This post is the left rear corner of a pallet hoist's shaft. Measure from floor, outer face and middle, in mm. It stands on a sole at 170 and ends at 3,665 under a beam. A chain 32 wide and 21 deep runs inside it, centred 62.5 in from the outer face, up and down 69 before and behind the middle; its M24 idler axle at 3,565 pulls down with 9 kN, and is clamped through the web and a 10 mm plate that is welded to the outer face from 3,365 up. On the middle: a track on M8 at 600, 1,280, 1,960, 2,640 and 3,320; a 70 mm shaft partly withdrawn at 249. Switches: M30, 69 forward, at 416, 534, 3,022, 3,140; M18, 69 back, at 900. Outside boxes on M6: 55 back at 1,345 and 1,455; 25 back at 635 and 805. Rear ties, 60 in: M8 pairs, 30 apart, about 630, 1,205, 2,230, 3,252. Photo eye in front, 38 in: M5 at 3,300 and 3,336.

An open channel suits a post that has to house a chain and still be reached from inside. I take 200 x 80 x 8 in S235, sawn to 3,495 mm. Its inside is 184 wide, which leaves 12 mm beside each chain run, and its 80 mm flanges just cover the chain, whose inner side lies 78.5 mm in.

The web carries everything that sits on the middle line: clearance holes for the track's M8 screws, 26 mm for the idler axle, and 90 mm where the shaft comes out. Switches pass through holes 0.5 mm over their thread and are held by their own nuts. The model's inside corners are square, but stock channel is rounded there by 8 mm or more, so its web is flat only to 84 mm from the middle or less. The M30 nuts, 36 across flats, reach 87 to 90 mm and would not lie flat; the M18 nuts, 24 across flats, reach 83 mm, and a rounding of over 9 mm would lift them too. So before the post is welded in, the web's inside is spot-faced round the switch holes, 0.5 mm deep, 43 mm wide for M30 and 29 mm for M18. The idler axle's 10 mm plate is a piece of its own, so this model leaves it out.

At 8 mm the wall is thick enough to tap, so ties, boxes and the photo eye need no nuts inside, where the chain runs. The ties' threads are in the rear flange, the eye's in the front one. All holes are drilled before the post is welded in and painted.

The model, in OpenSCAD:

```openscad
// Left rear post.

$fn = 96;
eps = 0.01;

function grid(us, vs) = [for (u = us, v = vs) [u, v]];
function both(half, about = 0) = [about - half, about + half];
function pitch_radius(pitch, teeth) = pitch / 2 / sin(180 / teeth);
// to the nearest whole number, halves to the even one
function round_even(x) = abs(x - floor(x) - 0.5) < 1e-6 ? 2 * round(x / 2) : round(x);

CLEAR_8 = 9;
CLEAR_24 = 26;
PALLET_H = 144;
PAD_T = 2;
CONVEYOR_Z = 490;
SWEEP_Z = 3300;
CHAIN_PITCH = 25.4;
POST_X = 660;
POST_Z = [170, 3665];
POST_W = 200;
POST_D = 80;
POST_T = 8;
TIE_H = 80;
DEAD_T = 8;
TIE_Z = [1205, SWEEP_Z - DEAD_T - TIE_H / 2];
BACK_RAIL_Z = [630, 2230];
TIE_BOLT_X = 600;
TIE_BOLTS = both(15);
FLAG_Z = 450;
FLAG_T = 15;
PILLOW_H = 79.4;
HOIST_Z = POST_Z[0] + PILLOW_H;
HOIST_TEETH = 17;
HOIST_R = pitch_radius(CHAIN_PITCH, HOIST_TEETH);
LAST_LAYER = SWEEP_Z - CONVEYOR_Z - PALLET_H - PAD_T;
SERVICE_HOLE = 90;
CREEP = 100;
FINAL = [-18, LAST_LAYER + 10];
IDLER_Z = 3565;
TRACK_SCREWS = [for (k = [0:4]) 600 + 680 * k];
SWITCH_D = 30;
SWITCH_LEAD = 8;  // a flag trips it this far before its axis
CHAIN_SWITCH_D = 18;  // M18 x 1; it faces the side plates of a lift chain's taut run
CHAIN_SWITCH_Z = 900;
HOIST_SWITCH_Z = [
    for (i = [0, 1], back = [-SWITCH_LEAD, CREEP + 10])
        round_even(FLAG_Z + FINAL[i] + [-1, 1][i] * (FLAG_T / 2 - back))
];  // final and slow-down, at each end
// spot faces for the switches' inner nuts, which would ride on the stock channel's rounded corners
SWITCH_FACE = 43;
CHAIN_SWITCH_FACE = 29;
FACE_DEPTH = 0.5;
EYE_SCREWS = both(18);
LAYER_EYE = [622, SWEEP_Z + 18];
HUB_AT = [-25, 720];  // on the left rear post
STOP_AT = [-55, 1400];
// where the boxes' screws are
STOP_SCREWS = both(55);
HUB_SCREWS = both(85);

side = -1;

// A channel with its back on the origin, open toward -x.
module channel(w, depth, wall) {
    difference() {
        translate([-depth, -w / 2])
            square([depth, w]);
        translate([-wall - depth, -w / 2 + wall])
            square([depth, w - 2 * wall]);
    }
}

// Holes in the web at [y, z], from its inner face.
module web_holes(d, points, depth = POST_T + eps) {
    for (p = points)
        translate([-POST_T - eps, p[0], p[1]])
            rotate([0, 90, 0])
                cylinder(d = d, h = depth + eps);
}

// Holes at [x, z] through the flange on the given side.
module flange_holes(way, d, points) {
    for (p = points)
        translate([p[0], 0, p[1]])
            rotate([-90 * way, 0, 0])
                cylinder(d = d, h = POST_W);
}

difference() {
    translate([0, 0, POST_Z[0]])
        linear_extrude(POST_Z[1] - POST_Z[0])
            channel(POST_W, POST_D, POST_T);

    web_holes(CLEAR_8, grid([0], TRACK_SCREWS));
    web_holes(CLEAR_24, [[0, IDLER_Z]]);
    web_holes(SERVICE_HOLE, [[0, HOIST_Z]]);  // the shaft slides out here, to free the wheels and the bearing at its other end
    web_holes(CHAIN_SWITCH_D + 0.5, [[side * round(HOIST_R), CHAIN_SWITCH_Z]]);
    web_holes(CHAIN_SWITCH_FACE, [[side * round(HOIST_R), CHAIN_SWITCH_Z]], FACE_DEPTH);

    flange_holes(side, 8, [
        for (z = concat(TIE_Z, BACK_RAIL_Z), off = TIE_BOLTS)
            [TIE_BOLT_X - POST_X, z + off]
    ]);
    flange_holes(-side, 5, [
        for (off = EYE_SCREWS)
            [LAYER_EYE[0] - POST_X, LAYER_EYE[1] + off]
    ]);

    web_holes(SWITCH_D + 0.5, grid([round(HOIST_R)], HOIST_SWITCH_Z));
    web_holes(SWITCH_FACE, grid([round(HOIST_R)], HOIST_SWITCH_Z), FACE_DEPTH);
    web_holes(6, [for (a = STOP_SCREWS) STOP_AT + [0, a]]);
    web_holes(6, [for (a = HUB_SCREWS) HUB_AT + [0, a]]);
}
```
